An operator's console stands on a post beside a milling router. Its front shell is settled; this part closes the rear and underside and sits on the post.

Datum: the desk's front edge, 1,012 mm above the floor.
- Front shell: a desk 287 mm long, rising at 26 degrees, then a screen panel 372 mm long at 66 degrees. It returns square to the panels at both ends, in 2 mm sheet, as deep as this part needs.
- The flat side walls are cut to suit; 326 mm is free between them.
- Behind the screen the control unit takes 55 mm; under the desk, buttons and leads take 75 mm.
- Post: 130 mm deep, 236 mm wide, centred 267 mm behind the datum, its top cut to suit.
- A 12 mm cable and its plug come up inside the post, and enter the console through a rubber grommet for a 70 mm hole in 2 mm sheet, which leaves 67 mm free.
- Indoor dust. Twenty a year.

Parallel to the front is the simplest back: the console is 120 mm deep everywhere, which leaves room for cables behind both the control unit and the buttons.

It then needs only one bend, of 40 degrees, in 2 mm DC01 sheet. The lower panel is about 330 mm long and the upper one about 415 mm. Both ends stop 2 mm short of the outer corners, so the sheet fits inside the front shell's returns, and the width of 326 mm fits between the side walls.

The post meets only the lower panel, about 16 mm short of the bend, so its top is a single straight slope that is easy to cut and weld. A 70 mm hole in the middle of that joint lets cable and plug through from the post, out of the dust. The grommet goes in after coating and keeps the cable off the cut edge.

The sheet is laser-cut, bent, welded into the console and coated with it.

CAD program (build123d, mm):

```python
"""Console back. x runs to the rear from the post's middle, 267 mm behind the desk's front edge; z = 0 is the console's lowest corner, 108 mm below that edge."""

from math import cos, radians, sin, tan
from build123d import *

SHEET = 2
CONSOLE_WIDTH, CONSOLE_DEPTH, CONSOLE_FRONT = 330, 120, (-267, 1012)
DESK_LENGTH, DESK_SLOPE, SCREEN_LENGTH, SCREEN_SLOPE = 287, 26, 372, 66
PANEL_AT = 145
CNC_AT = 187
CONSOLE_HOLE = 70


def toward(point, length, angle):
    return point[0] + length * cos(radians(angle)), point[1] + length * sin(radians(angle))


DESK_REAR = toward(CONSOLE_FRONT, DESK_LENGTH, DESK_SLOPE)
SCREEN_TOP = toward(DESK_REAR, SCREEN_LENGTH, SCREEN_SLOPE)
CONSOLE_CHIN, CONSOLE_NAPE = toward(CONSOLE_FRONT, CONSOLE_DEPTH, DESK_SLOPE - 90), toward(SCREEN_TOP, CONSOLE_DEPTH, SCREEN_SLOPE - 90)
CONSOLE_KNEE = toward(DESK_REAR, CONSOLE_DEPTH / cos(radians(SCREEN_SLOPE - DESK_SLOPE) / 2), (DESK_SLOPE + SCREEN_SLOPE) / 2 - 90)
DESK, SCREEN = (Plane((u, 0, z), (cos(radians(a)), 0, sin(radians(a))), (-sin(radians(a)), 0, cos(radians(a))))
                for (u, z), a in ((toward(CONSOLE_FRONT, PANEL_AT, DESK_SLOPE), DESK_SLOPE), (toward(DESK_REAR, CNC_AT, SCREEN_SLOPE), SCREEN_SLOPE)))
BELOW = (Align.CENTER, Align.CENTER, Align.MAX)
CUT = Mode.SUBTRACT


def span(size, middle=0):
    return middle - size / 2, middle + size / 2


def holes(points, out, d, depth):
    """Holes from the given points of a face that looks toward `out`."""
    with Locations(*[Plane(p, z_dir=out) for p in points]):
        Cylinder(d / 2, depth, align=BELOW, mode=CUT)


def shifted(spots, u, v):
    return [(a + u, b + v) for a, b in spots]


def folded(line, t, r=None):
    """Section of a sheet that lies on the left of the line, bent with the inside radius r."""
    line, r = [Vector(p) for p in line], r or t
    ways = [(b - a).normalized() for a, b in zip(line, line[1:])]
    lefts = [Vector(-w.Y, w.X) for w in (ways[0], *ways, ways[-1])]
    other = [p + (a + b) * (t / (1 + a.dot(b))) for p, a, b in zip(line, lefts, lefts[1:])]
    with BuildSketch() as section:
        Polygon(*line, *reversed(other), align=None)
        for p, q, a, b in zip(line[1:], other[1:], ways, ways[1:]):
            inner, outer = (q, p) if a.cross(b).Z > 0 else (p, q)
            fillet(section.vertices().sort_by_distance(inner)[0], r)
            fillet(section.vertices().sort_by_distance(outer)[0], r + t)
    return section.sketch


def fold(plane, line, t, reach, r=None):
    """Adds a folded sheet: its section lies on the plane, and it reaches from, to along the plane's normal."""
    extrude(plane.offset(reach[0]) * folded(line, t, r), amount=reach[1] - reach[0], dir=plane.z_dir)


def under_console(u):
    return CONSOLE_CHIN[1] + (u - CONSOLE_CHIN[0]) * tan(radians(DESK_SLOPE))


def from_chin(points):
    return shifted(points, 0, -CONSOLE_CHIN[1])


line = [toward(CONSOLE_CHIN, SHEET, DESK_SLOPE), CONSOLE_KNEE, toward(CONSOLE_NAPE, -SHEET, SCREEN_SLOPE)]
with BuildPart() as p:
    fold(Plane.XZ, from_chin(line), SHEET, span(CONSOLE_WIDTH - 2 * SHEET))
    holes([(0, 0, under_console(0) - CONSOLE_CHIN[1])], -DESK.z_dir, CONSOLE_HOLE, SHEET)  # into the post

result = p.part
```
